Battery and circuit board of an aquarium cleaner stand in an open-topped tub over the water. A flat wooden lid is wedged down above it, and the joint between the two must keep damp and splashes out.
- The tub's rim is 250 x 70 mm outside, with 4 mm corner radii and a 1.5 mm wall.
- The lid's underside is fixed 2.5 mm above the rim.
- The circuit board stands upright along the front, its upper edge level with the rim. Its faces are 3.5 and 5.1 mm in from the tub's outside. Nothing else stops it from rising.
- Wires and switch parts pass from the lid into the middle of the tub.
- Walls round the tub leave 251 x 71 mm.
- The lid comes off for service and goes back on. One is needed.

The seal has to fill a fixed 2.5 mm gap under a lid of plywood, which is never quite flat. A soft, closed-cell foam does that with little force and doesn't soak up water. I choose a 4 mm sheet: it is squeezed by 1.5 mm, over a third of its thickness, which leaves travel for a lid that bows.

The outline follows the rim, 250 x 70 mm with 4 mm corners. The rim alone would need only a narrow strip, but the board's far face is 5.1 mm in. A strip 6 mm wide covers it, so the same foam holds the board down. The inside opening of 238 x 58 mm stays free for the wires and the switch.

It is cut by laser as one closed frame. Four strips would waste less sheet, but would leave four joints to leak.

The part in OpenSCAD (millimetres):

```openscad
// Gasket. As cut; the bay's rim and the board's edge press into it.

$fn = 96;

PLY = 3;  // as measured on the sheet
CORE_D = 80;
CARD = 1.5;
WALL_X = 127;
WALL_Y = CORE_D / 2 - CARD - PLY / 2;
BAY_PLAY = 0.5;  // a tub that stands between the core's walls; the keyed lid shuts it
BAY_W = 2 * (WALL_X - BAY_PLAY) - PLY;
BAY_D = 2 * (WALL_Y - BAY_PLAY) - PLY;
BAY_R = 4;
GASKET = [6, 4];  // width and thickness, of closed-cell foam under the lid

module rounded_rectangle(w, d, r) {
    offset(r = r)
        square([w - 2 * r, d - 2 * r], center = true);
}

module gasket() {
    linear_extrude(height = GASKET[1])
        difference() {
            rounded_rectangle(BAY_W, BAY_D, BAY_R);
            rounded_rectangle(BAY_W - 2 * GASKET[0], BAY_D - 2 * GASKET[0], BAY_R / 2);
        }
}

gasket();
```
